Vacuum for a robot's gripper runs through the centre bore of a small moving plate. The bore is open at the top, and this part closes it. The same part takes the heads of the screws that hold the tool flange under the plate.

- Datum: the plate's top face and the axis of its Ø12 bore.
- Two M5 x 30 cap screws at x = ±13 (heads Ø8.5, 5 mm high) pass through the plate, which is 16 mm thick, into threads that need 10 mm of screw.
- Seal: an O-ring 14 x 1.5 between this part and the plate.
- The screw heads should not stand proud, because crumbs collect round them.
- It rides on the fastest part of the robot: keep it low and light.
- 150 needed each year.

The screws settle the height. A 30 mm screw has 16 mm of plate and 10 mm of thread to cover, which leaves 4 mm under the head. With 5 mm more to sink the head, the cap is 9 mm high.

It is turned from 6061 bar, with the screw seats milled afterwards. A spigot Ø11.96 x 3 centres it in the bore. The O-ring groove round it is 1.15 mm deep, so the 1.5 mm ring is squeezed by 0.35 mm, and it ends 1.2 mm inside the screw holes.

Below, a Ø36 face 3 mm high bears on the plate. It reaches exactly to the outer edge of the Ø10 screw seats, so each head is backed all round. Above it the rim widens to Ø42, which leaves 3 mm of metal outside the seats. A blind hole Ø8 x 6 in the top stops well short of the vacuum.

The model, in build123d:

```python
"""Platform cap, drawn upside down: the plate's top face is at z = 0, the spigot points to +z, and the cap's top is at z = -9."""

from build123d import *

LEAD_IN = 0.5
CLEAR = {4: 4.5, 5: 5.5, 6: 6.6, 10: 11}
PLATFORM_BORE = 12
CAP_D, CAP_T, CAP_NECK_D, CAP_NECK_H, CAP_SEAT, CAP_SEAT_D, CAP_HOLE = 42, 6, 36, 3, 5, 10, (8, 6)
TIE_X, REGISTER_H = 13, 3
ORING_GROOVE = (13.9, 18.1, 1.15)


def outline(plane, *points):
    with BuildSketch(plane) as sketch:
        Polygon(*points, align=None)
    return sketch.sketch


def half_section(*points):
    """Radius and height, to be revolved about Z."""
    return outline(Plane.XZ, *points)


def facing(at, way):
    return Plane(origin=at, z_dir=way).location


DOWN = (0, 0, -1)


def register(bore):
    """Spigot and O-ring groove of a piece that seats on the platform at z = 0, from the bore outward."""
    r, (inner, outer, depth) = PLATFORM_BORE / 2 - 0.02, ORING_GROOVE
    return (bore / 2, REGISTER_H), (r - 0.3, REGISTER_H), (r, REGISTER_H - 0.3), (r, 0), (inner / 2, 0), (inner / 2, -depth), (outer / 2, -depth), (outer / 2, 0)


CAP_H = CAP_T + CAP_NECK_H

r, neck = CAP_D / 2, CAP_NECK_D / 2
with BuildPart() as cap:
    revolve(half_section(*register(0), (neck, 0), (neck, -CAP_NECK_H), (r, -CAP_NECK_H), (r, LEAD_IN - CAP_H), (r - LEAD_IN, -CAP_H), (0, -CAP_H)), Axis.Z)
    with Locations(facing((0, 0, -CAP_H), DOWN)):
        Hole(CAP_HOLE[0] / 2, CAP_HOLE[1])
    with Locations(*[facing((i * TIE_X, 0, -CAP_H), DOWN) for i in (1, -1)]):
        CounterBoreHole(CLEAR[5] / 2, CAP_SEAT_D / 2, CAP_SEAT)

result = cap.part
```
